The weighing surface of a 5.5 kg laboratory balance. It lifts off for washing.

Datum: middle of the top face; heights are measured down from it.

- Flat for vessels: at least 160 × 160 mm.
- A steel stiffener, 176 × 176 × 2.5 mm and 4.3 N, is bonded under the flat. It rests on four buffers.
- A fixed spill plate lies below. Its middle is 162 mm wide, 8.5 mm down, and runs out under the front and rear edges to 91 mm from the datum. Beside it are gutters, 19.8 mm down. Upright walls stand outside them, 187.6 mm apart inside, with their tops 6 mm down.
- The pan must never touch the spill plate, even when overload sinks it by 1.5 mm.
- Loads: 61 N in use, 300 N leaned on the middle.
- Pan and stiffener together: under 10 N to lift.
- Water, detergent, 70% ethanol.
- 4,000 needed each year.

This face meets every spill and is washed, so I use stainless 304, drawn in one stroke from a laser-cut blank. The skirt is only 12 mm deep and has no undercut, which keeps the draw simple.

The stiffener takes most of the bending, so the skin can be 1 mm thick. It weighs about 2.8 N, and the pair 7.1 N. A 2 mm skin would bring them to about 10 N, the limit.

At 182 mm square the pan keeps 2.8 mm from the spill plate's walls. The 3 mm radius round its top edge leaves a flat of 176 × 176 mm, on which the stiffener fits exactly.

The spill plate's raised middle runs out under the front and rear skirts. An arch in each lifts the edge 3 mm above it, and 1.5 mm remain under overload. All four skirts have the same arch, so the user can put the pan back either way round.

CAD program (CadQuery, mm):

```python
"""Pan."""

import cadquery as cq

PAN, PAN_Z, PAN_T, PAN_H, PAN_R, PAN_EDGE = 182, 95, 1, 12, 5, 3
ARCH_Z, ARCH_TOP, ARCH_FOOT = 89.5, 81, 86


def mirrored(half):
    return [(-x, z) for x, z in reversed(half)] + half


def pan_form(inset, depth):
    """The drawn pan's outer skin, moved in by inset, from its top at z = 0 down to depth."""
    return (
        cq.Workplane("XY", origin=(0, 0, -depth))
        .rect(PAN - 2 * inset, PAN - 2 * inset)
        .extrude(depth - inset)
        .edges("|Z")
        .fillet(PAN_R - inset)
        .faces(">Z")
        .edges()
        .fillet(PAN_EDGE - inset)
    )


outside, room = pan_form(0, PAN_H), pan_form(PAN_T, PAN_H)
pan = outside.cut(room)

# all four skirts are arched, so that it fits either way round
points = mirrored([(ARCH_TOP, ARCH_Z - PAN_Z), (ARCH_FOOT, -PAN_H)])[::-1]
arch = cq.Sketch().polygon(points + points[:1]).vertices(">Y").fillet(4).reset()
for plane in ("XZ", "YZ"):
    pan = pan.cut(cq.Workplane(plane).placeSketch(arch).extrude(PAN, both=True))

result = pan
```
